Front wall and floor of a terminal box on the end of a braking resistor. Sizes in mm: x from the end plate, y from the centre line, z from the mounting surface.

- Box: x 0 to 118, y ±33, floor top at z 17, lid underside at z 119.
- Rear wall: a separate piece with a flange under the floor, from its wall in to y 20, for welding.
- End plate screws: M4 at (y −25, z 28.5), M5 at (−12.5, 98). Lead grommets, 12 across, at (±12.5, 47).
- Front wall, x and z: M4 at 69 and 112, 22.5 and 113.5; M4 at (30, 94). Gland locknuts, 27.7 and 22 over corners, at (90.5, 45) and (90.5, 102).
- Floor: M3 at x 41, y −11.6 and 15.6, for terminal blocks 31 and 21 wide that must not turn; M5 earth stud at (97, 0).
- Lid: M4 thread at (58, −27); a hook 30 × 1 drops in at x 107.5.
- Terminal screws are reached from above.

With the rear wall a piece of its own, this one stays an open shape that a press brake can fold. I cut it from 1 mm galvanised sheet.

- The floor runs to y 31 and laps the rear wall's flange by 11 mm for spot welds.
- An opening of 30 × 85 mm in the front wall clears both locknuts.
- The flange against the end plate stops at y −19 below z 56, just clear of the grommets. Above that it reaches y −6.5, takes the M5 screw and screens the box from the hot side.
- A narrow ledge along the top, as far as x 65, stiffens the wall and leaves the terminal screws free from above. It widens only round the clinch nut for the lid.
- The two blocks stand 1.2 mm apart. A tab 18 mm long, lanced up from the floor, fills that gap, so one screw in each block is enough and neither can turn.
- A slot of 2 × 31 mm takes the lid's hook.

The model, in OpenSCAD:

```openscad
// Box body.

$fn = 96;
eps = 0.01;

THIN = 1;
CLEAR_M3 = 3.4;  // clearance holes, ISO 273
CLEAR_M4 = 4.5;
CLEAR_M5 = 5.5;
HEIGHT = 120;
BOX_LOW = [25, 28.5];  // these two holes take the end plate screws
BOX_HIGH = [12.5, 98];
BOX_L = 118;
BOX_W = 66;
BOX_Z = 16;
BODY_L = BOX_L - THIN - 0.5;
BODY_TOP = HEIGHT - THIN;
LID_SCREW_X = 58;
LID_SCREW_Y = 27;
LEDGE_Y = 26;  // the ledge leaves a straight way down to every terminal screw
RELIEF = 1.5;
NUT_EDGE = 7;  // it widens round the clinch nut
LEDGE_L = LID_SCREW_X + NUT_EDGE;
FLOOR_Y = 31;
BACK_LOW = 20;  // back flanges
BACK_STEP = 56;
BACK_TOP = 114;
BACK_NARROW_Y = 19;
BACK_WIDE_Y = 6.5;
BACK_HOLES = [[BOX_LOW, CLEAR_M4], [BOX_HIGH, CLEAR_M5]];
HOOK_X = 107.5;
HOOK_W = 30;
HOOK_SLOT = [2, HOOK_W + 1];
GLAND_X = 90.5;
GLAND_PLATE_Z = 68;
GLAND_SCREWS = [43, 91];
OPENING = [30, 85];  // behind the gland plate
OPENING_Z = 71.5;
RATING_X = 30;
RATING_SCREW_Z = 94;
WALL_HOLES = [
    for (i = [-1, 1], k = [-1, 1])
        [GLAND_X + i * GLAND_SCREWS[0] / 2, GLAND_PLATE_Z + k * GLAND_SCREWS[1] / 2],
    [RATING_X, RATING_SCREW_Z]
];
BLOCK_X = 41;
POWER_BLOCK_Y = -11.6;
SIGNAL_BLOCK_Y = 15.6;
KEY_Y = 4.5;  // a tab lanced from the floor stands between the blocks, so that neither can turn
KEY_L = 18;
KEY_H = 7;
EARTH_X = 97;
FLOOR_HOLES = [
    [BLOCK_X, POWER_BLOCK_Y, CLEAR_M3],
    [BLOCK_X, SIGNAL_BLOCK_Y, CLEAR_M3],
    [EARTH_X, 0, CLEAR_M5]
];
CLINCH_HOLE = 5.4;  // self-clinching nut M4
WALL_Y = -BOX_W / 2;

function unit(v) = v / norm(v);

function arc(centre, r, from, to, steps = 24) =
    [for (i = [0:steps]) let (a = from + (to - from) * i / steps) centre + r * [cos(a), sin(a)]];

// One face of a bent sheet: r is the bend radius of the middle line, face_r that of the face.
// The bends are square and all turn the same way.
function bent_face(points, r, face_r, steps = 24) =
    let (n = len(points), inward = r - face_r)
    [
        points[0] + inward * unit(points[2] - points[1]),
        for (i = [1:n - 2])
            let (
                d1 = unit(points[i] - points[i - 1]),
                d2 = unit(points[i + 1] - points[i]),
                centre = points[i] + r * (d2 - d1)
            )
            for (k = [0:steps])
                let (a = 90 * k / steps)
                centre + face_r * (sin(a) * d1 - cos(a) * d2),
        points[n - 1] - inward * unit(points[n - 2] - points[n - 3])
    ];

// The section of a bent sheet, from the corners of its middle line.
module bent(points, t) {
    inner = bent_face(points, 1.5 * t, t);
    outer = bent_face(points, 1.5 * t, 2 * t);
    polygon(concat(inner, [for (i = [len(outer) - 1:-1:0]) outer[i]]));
}

// Extrudes a YZ section along x.
module along_x(from, to) {
    translate([from, 0, 0])
        rotate([90, 0, 90])
            linear_extrude(to - from)
                children();
}

// A tab that is cut from the sheet on the -y side of its root, and turned up square.
module lance(width, length, t) {
    r = t / 3;
    along_x(-width / 2, width / 2)
        polygon(concat(
            arc([-t / 2 + r, r], r, 180, 270),
            [[t + eps, 0], [t + eps, t]],
            arc([t / 2 + r, t + r], r, 270, 180),
            [[t / 2, t / 2 + length], [-t / 2, t / 2 + length]]
        ));
}

// A wall with the floor, a ledge for the lid and a flange for the end plate.
module box_side() {
    m = THIN / 2;
    corner = 2 * THIN;
    wall = WALL_Y + m;
    floor_line = [[wall, BOX_Z + m], [FLOOR_Y, BOX_Z + m]];

    along_x(corner, LEDGE_L + eps)
        bent(concat([[-LEDGE_Y, BODY_TOP - m], [wall, BODY_TOP - m]], floor_line), THIN);
    along_x(LEDGE_L, BODY_L)
        bent(concat([[wall, BODY_TOP - THIN]], floor_line), THIN);

    translate([LID_SCREW_X - NUT_EDGE, -LID_SCREW_Y, BODY_TOP - THIN])
        cube([2 * NUT_EDGE, NUT_EDGE, THIN]);

    // the back flange also screens the box from the elements
    for (flange = [[BACK_NARROW_Y, BACK_LOW], [BACK_WIDE_Y, BACK_STEP]])
        translate([0, 0, flange[1]])
            linear_extrude(BACK_TOP - flange[1])
                bent([[2 * corner, wall], [m, wall], [m, -flange[0]]], THIN);
}

// A cutter through one sheet, up from its lower face.
module hole(d) {
    translate([0, 0, -eps])
        cylinder(d = d, h = THIN + 2 * eps);
}

difference() {
    box_side();

    // relief at the end of the ledge
    translate([LEDGE_L, WALL_Y - eps, BODY_TOP - 2.5 * THIN])
        cube([RELIEF, BOX_W + 2 * eps, 3 * THIN]);

    for (p = WALL_HOLES)
        translate([p[0], WALL_Y, p[1]])
            rotate([-90, 0, 0])
                hole(CLEAR_M4);
    for (p = FLOOR_HOLES)
        translate([p[0], p[1], BOX_Z])
            hole(p[2]);
    translate([LID_SCREW_X, -LID_SCREW_Y, BODY_TOP - THIN])
        hole(CLINCH_HOLE);
    for (h = BACK_HOLES)
        translate([0, -h[0][0], h[0][1]])
            rotate([0, 90, 0])
                hole(h[1]);

    // opening behind the gland plate
    translate([GLAND_X, WALL_Y + THIN / 2, OPENING_Z])
        cube([OPENING[0], THIN + 2 * eps, OPENING[1]], center = true);

    // hook slot
    translate([HOOK_X, 0, BOX_Z + THIN / 2])
        cube([HOOK_SLOT[0], HOOK_SLOT[1], THIN + 2 * eps], center = true);

    // the window that the key leaves in the floor
    translate([BLOCK_X - KEY_L / 2, KEY_Y - KEY_H, BOX_Z - eps])
        cube([KEY_L, KEY_H + THIN, THIN + 2 * eps]);
}

translate([BLOCK_X, KEY_Y, BOX_Z])
    lance(KEY_L, KEY_H, THIN);
```
